Please draw the rear cover for an outdoor gearmotor, 600 a year, IP65. Datum: the motor's axis at its flat end face, 78 mm square, with M4 threads 9 deep at (±34, ±21).

Under the cover are an encoder board, Ø58, and a shaft end that stands 15 mm high. Two cables, up to 7 mm thick, leave side by side towards +y through bought rubber grommets. These fit smooth 10 mm holes, are 14 mm across outside, and need a flat face. Behind each grommet the cable gets a tie against pulling; grommet and tie together take 8 mm inside the outer face, and must clear the board. A 3 mm foam strip seals the cover to the motor and should be squeezed to 2 mm, no more. Hoses and boots will knock against it.

Glass-filled nylon, PA6-GF30, stands knocks and weather, and at 600 a year a simple mould pays. I shape the cover so that the mould opens straight: one open side, 1° of draft, walls of 2.5 mm.

The body is Ø76 and 31 mm high, which leaves room for the shaft end and for bending the cables. A box, 38 mm wide and 20 high, carries the flat outlet face out to y = 40. Grommets and ties then end at about y = 32, outside the board's edge at 29. The two holes are 16 mm apart, so the grommets' rims don't touch. They are drilled and reamed after moulding: that saves side cores and gives the rubber a smooth seat. The two rims span 30 mm, and between its rounded corners the face is flat over just that. A 36 mm box would be flat over only 28, and each rim would hang 1 mm over a corner. I ask the foam's designer to make the foam 38 mm wide at the box too.

The four screws pass through 3 mm feet outside the wall. Under each foot a stop, 2 mm high, sets the foam's squeeze whatever the torque. The sides have shallow ribs, with 0.6° of draft.

The model, in FreeCAD:

```python
"""Motor cover. z = 0 is its rim, 2 mm above the motor's end face; the stops reach down to that face."""

import math

import FreeCAD as App
import Part
from FreeCAD import Vector

COVER_D, COVER_L, COVER_WALL, COVER_FOOT, DRAFT = 76, 31, 2.5, 3, 1
COVER_STOP_D = 7.6
COVER_SCREWS = [(x, y) for x in (-34, 34) for y in (-21, 21)]
OUTLET_W, OUTLET_Y, OUTLET_H, GROMMET_HOLE, GROMMET_X, GROMMET_Z = 38, 40, 20, 10, 8, 9  # the outlet is flat across both grommets' rims
CASE_SEAL_GAP = 2


def sin(degrees):
    return math.sin(math.radians(degrees))


def cos(degrees):
    return math.cos(math.radians(degrees))


def tan(degrees):
    return math.tan(math.radians(degrees))


def cone(d, height, draft=DRAFT, direction=Vector(0, 0, 1)):
    """A round body with draft, standing on z = 0; a negative draft widens it."""
    return Part.makeCone(d / 2, d / 2 - height * tan(draft), height, Vector(0, 0, 0), direction)


def rounded_rectangle(length, width, radius, z):
    """A round-cornered outline at height z, centred on the z axis."""
    arcs = []
    for i, (sx, sy) in enumerate([(1, 1), (-1, 1), (-1, -1), (1, -1)]):
        centre = Vector(sx * (length / 2 - radius), sy * (width / 2 - radius), z)
        arcs.append([centre + Vector(radius * cos(a), radius * sin(a), 0) for a in (90 * i, 90 * i + 45, 90 * i + 90)])
    edges = []
    for i, arc in enumerate(arcs):
        edges.append(Part.Arc(*arc).toShape())
        edges.append(Part.LineSegment(arc[2], arcs[(i + 1) % 4][0]).toShape())
    return Part.Wire(edges)


def block(length, width, radius, height, draft=DRAFT):
    """A round-cornered body with draft, standing on z = 0."""
    inset = height * tan(draft)
    bottom = rounded_rectangle(length, width, radius, 0)
    top = rounded_rectangle(length - 2 * inset, width - 2 * inset, radius - inset, height)
    return Part.makeLoft([bottom, top], True, True)


def cover_body(wall=0):
    """The outside of the motor cover, or with a wall the room inside it."""
    height = COVER_L - wall
    body = cone(COVER_D - 2 * wall, height)
    body = body.makeFillet(1.5, [e for e in body.Edges if e.CenterOfMass.z > height - 0.01])
    outlet = block(OUTLET_W - 2 * wall, 20 - 2 * wall, 4 - wall, OUTLET_H - wall)
    body = body.fuse(outlet.translated(Vector(0, OUTLET_Y - 10, 0))).removeSplitter()
    return body.cut([cone(9.5 + 2 * wall, COVER_L, -DRAFT).translated(Vector(x, y, 0)) for x, y in COVER_SCREWS])


def motor_cover_moulding():
    parts = [cone(10.5, COVER_FOOT).translated(Vector(x, y, 0)) for x, y in COVER_SCREWS]
    parts += [block(4, 2.6, 0.8, COVER_L - 2, 0.6).translated(Vector(side * (COVER_D / 2 - 1.2), y, 0)) for side in (-1, 1) for y in (-9, -3, 3, 9)]
    parts += [cone(COVER_STOP_D, CASE_SEAL_GAP, direction=Vector(0, 0, -1)).translated(Vector(x, y, 0)) for x, y in COVER_SCREWS]  # stops for the seal
    cover = cover_body().fuse(parts).removeSplitter()
    cover = cover.cut(cover_body(COVER_WALL))
    return cover.cut([Part.makeCylinder(4.4 / 2, COVER_FOOT + CASE_SEAL_GAP, Vector(x, y, -CASE_SEAL_GAP)) for x, y in COVER_SCREWS])


GROMMETS = [Vector(x, OUTLET_Y - GROMMET_Z * tan(DRAFT), GROMMET_Z) for x in (-GROMMET_X, GROMMET_X)]
GROMMET_AXIS = Vector(0, cos(DRAFT), sin(DRAFT))

cover = motor_cover_moulding()
cover = cover.cut([Part.makeCylinder(GROMMET_HOLE / 2, 3 * COVER_WALL, p - GROMMET_AXIS * (1.5 * COVER_WALL), GROMMET_AXIS) for p in GROMMETS])

result = cover.removeSplitter()
Part.show(result)
```
